Design the rear wall of an indoor electrical box that hangs on a busway. Datum: bottom centre of the box, on this part's outer face; x right seen from outside, z up, mm. The box is 215 wide and 305 high.

- Box flanges: M6 screws at (±63.5,293), (96,254), (96,114), (±96,34), (−96,163.5).
- Insulator: its nose, 67.5 × 121.5 with 13 corners, passes through at (8.5,166.5); M4 from inside at (−35.5,249), (−35.5,84), (72,159).
- Breaker bridge: M4 from inside at (−12,55), (2,55), (−12,285), (2,285).
- Earth spring, 35.5 wide, 0.8 thick, passes through just under z 238.5 at x −81.5; M4 at z 217 and 249.
- Guide rails sit outside, feet at z 68.5–94.5 and 238.5–264.5; the upper carries 105 N.
- The floor slides out rearward: top face z 4, a front tab 140 wide up to z 23, and a rod 149 long up to z 24.

Outside projections must stay under 3.6. Yearly need: 3,000.

Nearly everything here is a hole pattern, so a flat laser-cut blank of 2 mm DC01 does the job. It is powder coated after the rails are welded on, with threads and earth points masked.

The insulator's window is 68.5 × 122.5 mm, 0.5 mm clear of the nose all round. The earth spring's window is 36 × 6.5 mm: its sides leave the spring only 0.5 mm in all, so the spring cannot swivel on its screw.

Nine 5.4 mm holes take M4 clinch nuts on the outer face. Screws driven from inside pull those nuts against the sheet, and at 2 mm high they stay below the 3.6 mm limit. The M6 holes are 6.6 mm.

The lower edge starts at z 5.5, above the sliding floor. A notch 152 mm wide and up to z 24.5 passes the floor's tab and leaves 0.5 mm over its rod, so the edge holds the floor down. The outer corners are clipped by 3 mm.

CAD program (OpenSCAD, mm):

```openscad
// Back plate.

$fn = 96;

WIDTH = 215;
HEIGHT = 305;
SHEET = 2;
BEND_R = 1.5;
SIDE_X = WIDTH / 2;
CORNER = SHEET + BEND_R;
SCREW_X = 96;
TOP_SCREW_X = 63.5;
TOP_SCREW_Z = 293;
PLATE_SCREWS = [
    [-TOP_SCREW_X, TOP_SCREW_Z],
    [TOP_SCREW_X, TOP_SCREW_Z],
    for (z = [254, 114, 34]) [SCREW_X, z],
    for (z = [163.5, 34]) [-SCREW_X, z]
];
PLATE_CLIP = 3;
NOTCH_W = 152;
NOTCH_TOP = 24.5;
CLEAR_M6 = 6.6;
CLINCH_M4 = 5.4;  // hole
BUS_Z = 166.5;
RAIL_GAP = 144;
NUT_Z = 82.5;  // of the nuts in the rails' feet, from the busway's middle
GROUND_X = -81.5;
GROUND_SCREW_PITCH = 32;
GROUND_WINDOW = [36, 6.5];
GROUND_Z = BUS_Z + NUT_Z - GROUND_SCREW_PITCH / 2;
GROUND_SCREWS = [for (i = [-1, 1]) [GROUND_X, GROUND_Z + i * GROUND_SCREW_PITCH / 2]];
CUP_X = 8.5;
CUP_W = 67.5;
CUP_H = 121.5;
CUP_R = 13;
CUP_PLAY = 0.5;
BOSS_DROP = 7.5;
CUP_SCREWS = [[-44, NUT_Z], [-44, -NUT_Z], [63.5, -BOSS_DROP]];
BRIDGE_X = -5;
BRIDGE_Z = 170;
BRIDGE_SCREW_DX = 14;
BRIDGE_SCREW_DZ = 230;
BRIDGE_SCREWS = [
    for (i = [-1, 1], j = [-1, 1])
        [BRIDGE_X + i * BRIDGE_SCREW_DX / 2, BRIDGE_Z + j * BRIDGE_SCREW_DZ / 2]
];

PLATE_NUTS = concat(
    BRIDGE_SCREWS,
    GROUND_SCREWS,
    [for (p = CUP_SCREWS) [CUP_X, BUS_Z] + p]
);

// Stands a profile drawn in (x, z) up as sheet, from y = 0 to SHEET.
module sheet() {
    translate([0, SHEET, 0])
        rotate([90, 0, 0])
            linear_extrude(SHEET)
                children();
}

// A rectangle of sheet between its edges.
module span(u0, u1, v0, v1) {
    translate([u0, v0])
        square([u1 - u0, v1 - v0]);
}

// Holes through the sheet.
module holes(points, d) {
    for (p = points)
        translate(p)
            circle(d = d);
}

module cup_window() {
    translate([CUP_X, BUS_Z])
        offset(r = CUP_R + CUP_PLAY)
            square([CUP_W - 2 * CUP_R, CUP_H - 2 * CUP_R], center = true);
}

module ground_window() {
    translate([GROUND_X, BUS_Z + RAIL_GAP / 2 - GROUND_WINDOW[1] / 2])
        square(GROUND_WINDOW, center = true);
}

// The plate's outline, with clipped corners.
module blank() {
    hull() {
        span(-SIDE_X + PLATE_CLIP, SIDE_X - PLATE_CLIP, SHEET + CORNER, HEIGHT);
        span(-SIDE_X, SIDE_X, SHEET + CORNER + PLATE_CLIP, HEIGHT - PLATE_CLIP);
    }
}

module plate() {
    sheet()
        difference() {
            blank();
            span(-NOTCH_W / 2, NOTCH_W / 2, 0, NOTCH_TOP);
            cup_window();
            ground_window();
            holes(PLATE_SCREWS, CLEAR_M6);
            holes(PLATE_NUTS, CLINCH_M4);
        }
}

plate();
```
